- Job: lower half of a watertight case for one tail servo of a robot fish, 4 m under fresh water.
- Datum: output axis; x aft, z up. The joint to the cap lies at z = 7.
- Servo: 40.4 × 20 mm, corners R1, middle at x = -10.1, underside at z = -17. Its lead leaves downward at x = -26 through an M8 gland with an 11 mm lock nut.
- Cap: 62.5 × 29 mm, from x = -43.5, with a rear of R19. Holes for M2.5 screws at (-38.5, 0) and (15.8, 0), and for 3 mm pins at (-39, ±9.5).
- Below: a support plate at z = -28, ahead of x = -34.5, with M3 screws at (-39, ±9.5). A 5 mm pivot pin on the axis, its collar at z = -26.
- An arm swings under the case from z = -28 down.
- Load: up to 3.2 N m between servo and case.
- 400 a year.

At 400 a year and with a seal face to keep flat, I mill the cup from acetal in two set-ups. It does not corrode, takes up little water and holds press fits.

The pocket is 40.6 × 20.2 mm, 0.1 mm clear all round. A cutter leaves 3.3 mm corners, so 3.6 mm holes are drilled there for the servo's sharper ones. An O-ring in a round seat under the servo presses it up against the cap.

The side walls are 4.4 mm. They hold a groove 1.4 wide and 0.75 deep for a 1 mm O-ring, with 1.5 mm of land outside it and 1.2 mm inside, up to the pocket's chamfer. Screws and dowels stand outside this ring, so their holes cannot leak inward.

The floor is 8.7 mm thick. That lets the pivot pin's 4.9 mm hole go 7 mm deep and still end 1.7 mm short of the dry pocket. A well over the gland thins the floor to 5 mm and keeps the lock nut from turning. Only the front pad reaches z = -28, so the arm swings free.

The part in FreeCAD (millimetres):

```python
"""Servo cup."""

import math
import FreeCAD as App
import Part
from FreeCAD import Vector

SIDES = (-1, 1)
LEAD_IN = 0.3
SERVO_L = 40.4
SERVO_W = 20
SERVO_AXIS = 10.1
SERVO_Z = -17
SERVO_MID, NEST_PLAY, NEST_R, NEST_FLOOR, RELIEF_D, RELIEF_IN = SERVO_AXIS - SERVO_L / 2, 0.1, 3.3, SERVO_Z - 0.3, 3.6, 1.4
CASE_W, CASE_FRONT, CASE_REAR, CASE_R = 29, -43.5, 19, 3
CUP_BOTTOM = -26
CASE_SPLIT = 7
PAD_BOTTOM = -28
PAD_END = -34.5
CASE_GROOVE = (1.4, 0.75)
CASE_RING_X = (-33.8, 12.4)
CASE_RING_Y = 12.3
CASE_RING_R = 3.8
CASE_SCREWS, CASE_TAP = [(-38.5, 0), (15.8, 0)], 6
PAD_X, PAD_Y, HEAT_INSERT, HEAT_SEAT = -39, 9.5, (4, 5), 6.5  # M3 heat-set inserts
DOWEL_D = 3
DOWEL_IN = 7
DOWEL_PRESS = DOWEL_D - 0.03
GLAND_X = -26
GLAND_HOLE = 8.2
GLAND_WALL = 5
GLAND_NUT = (11, 2.5)
FLANGE_RING = (12.5, 1.5)
BUFFER_X, BUFFER_SEAT, BUFFER_Z = -11.5, 14.6, SERVO_Z - 0.75 * FLANGE_RING[1]  # an O-ring, 12.5 in middle diameter and 1.5 thick, presses the servo against the cap
STUB_SEAT = (4.9, 7)


def peg(d, start, way, length):
    return Part.makeCylinder(d / 2, length, Vector(start), way)


PITCHES = {1.6: 0.35, 2: 0.4, 2.5: 0.45, 3: 0.5, 4: 0.7, 8: 1.25, 10: 1.5}


def tapped(d, start, way, depth):
    """A blind thread, and the tap drill's hole two pitches beyond it."""
    core = d - PITCHES[d]
    drilled = depth + 2 * PITCHES[d]
    tip = Part.makeCone(core / 2, 0, core / 2 / math.tan(math.radians(70)), Vector(start) + way * drilled, way)
    return peg(d, start, way, depth).fuse([peg(core, start, way, drilled), tip])


def mouth(d, start, way):
    """The lead-in of a bore."""
    return Part.makeCone(d / 2 + LEAD_IN, d / 2 - LEAD_IN, 2 * LEAD_IN, Vector(start), way)


def round_upright(solid, radius):
    """Fillets the solid's upright edges."""
    return solid.makeFillet(radius, [e for e in solid.Edges if abs(e.Vertexes[0].Z - e.Vertexes[-1].Z) > 1e-6])


def rounded_box(x, bottom, size, radius, out=0):
    """Centred on (x, 0), from the bottom up to the case's split."""
    length, width = size[0] + 2 * out, size[1] + 2 * out
    box = Part.makeBox(length, width, CASE_SPLIT - bottom, Vector(x - length / 2, -width / 2, bottom))
    return round_upright(box, radius + out)


PAD_SCREWS = [(PAD_X, s * PAD_Y) for s in SIDES]  # the case's dowels lie in line with them
RELIEFS = [(SERVO_MID + a * (SERVO_L / 2 - RELIEF_IN), b * (SERVO_W / 2 - RELIEF_IN)) for a in SIDES for b in SIDES]  # drilled for the servo's corners


def nest():
    """The servo's pocket."""
    return rounded_box(SERVO_MID, NEST_FLOOR, (SERVO_L + 2 * NEST_PLAY, SERVO_W + 2 * NEST_PLAY), NEST_R)


def seal_line(out=0):
    """The middle of the case's O-ring groove, moved out by that much."""
    return rounded_box(sum(CASE_RING_X) / 2, CASE_SPLIT - CASE_GROOVE[1], (CASE_RING_X[1] - CASE_RING_X[0], 2 * CASE_RING_Y), CASE_RING_R, out)


def nut_well():
    """Keeps the gland's nut from turning."""
    return rounded_box(GLAND_X, CUP_BOTTOM + GLAND_WALL, (GLAND_NUT[0] + 0.2, 15), 4.1)


def case_outline():
    """Cup and cap in plan, with sharp corners; their rear is round about the axis."""
    corner = math.sqrt(CASE_REAR ** 2 - CASE_W ** 2 / 4)
    left, right = Vector(corner, CASE_W / 2, 0), Vector(corner, -CASE_W / 2, 0)
    sides = Part.makePolygon([left, Vector(CASE_FRONT, CASE_W / 2, 0), Vector(CASE_FRONT, -CASE_W / 2, 0), right])
    rear = Part.Arc(right, Vector(CASE_REAR, 0, 0), left).toShape()
    return Part.Face(Part.Wire(sides.Edges + [rear]))


def dowel_seat(d, start, way, depth):
    """A reamed hole with a lead-in, and the drill's hole beyond it."""
    return peg(d, start, way, depth + 0.5).fuse([peg(DOWEL_D - 0.2, start, way, depth + 1.5), mouth(d, start, way)])


up, down = Vector(0, 0, 1), Vector(0, 0, -1)

# the case's body, with the pad left standing below its front end
cup = case_outline().translated(up * PAD_BOTTOM).extrude(up * (CASE_SPLIT - PAD_BOTTOM))
cup = round_upright(cup, CASE_R)
cup = cup.cut(Part.makeBox(80, 80, CUP_BOTTOM - PAD_BOTTOM, Vector(PAD_END, -40, PAD_BOTTOM)))

# the servo's pocket, with a lead-in around its rim
cup = cup.cut(nest())
top = max(cup.Faces, key=lambda f: f.CenterOfMass.z)
rim = [w for w in top.Wires if not w.isSame(top.OuterWire)][0]
cup = cup.makeChamfer(LEAD_IN, rim.Edges)

cup = cup.cut(nut_well())
cup = cup.cut(seal_line(CASE_GROOVE[0] / 2).cut(seal_line(-CASE_GROOVE[0] / 2)))
cup = cup.cut([peg(RELIEF_D, (*p, NEST_FLOOR), up, CASE_SPLIT - NEST_FLOOR) for p in RELIEFS])
cup = cup.cut(peg(BUFFER_SEAT, (BUFFER_X, 0, BUFFER_Z), up, 2))
cup = cup.cut([tapped(2.5, (*p, CASE_SPLIT), down, CASE_TAP) for p in CASE_SCREWS])
cup = cup.cut([peg(HEAT_INSERT[0], (*p, PAD_BOTTOM), up, HEAT_SEAT) for p in PAD_SCREWS])
cup = cup.cut(peg(GLAND_HOLE, (GLAND_X, 0, CUP_BOTTOM), up, GLAND_WALL))
cup = cup.cut(peg(STUB_SEAT[0], (0, 0, CUP_BOTTOM), up, STUB_SEAT[1]).fuse(mouth(STUB_SEAT[0], (0, 0, CUP_BOTTOM), up)))
cup = cup.cut([dowel_seat(DOWEL_PRESS, (*p, CASE_SPLIT), down, DOWEL_IN) for p in PAD_SCREWS])

result = cup.removeSplitter()
Part.show(result)
```
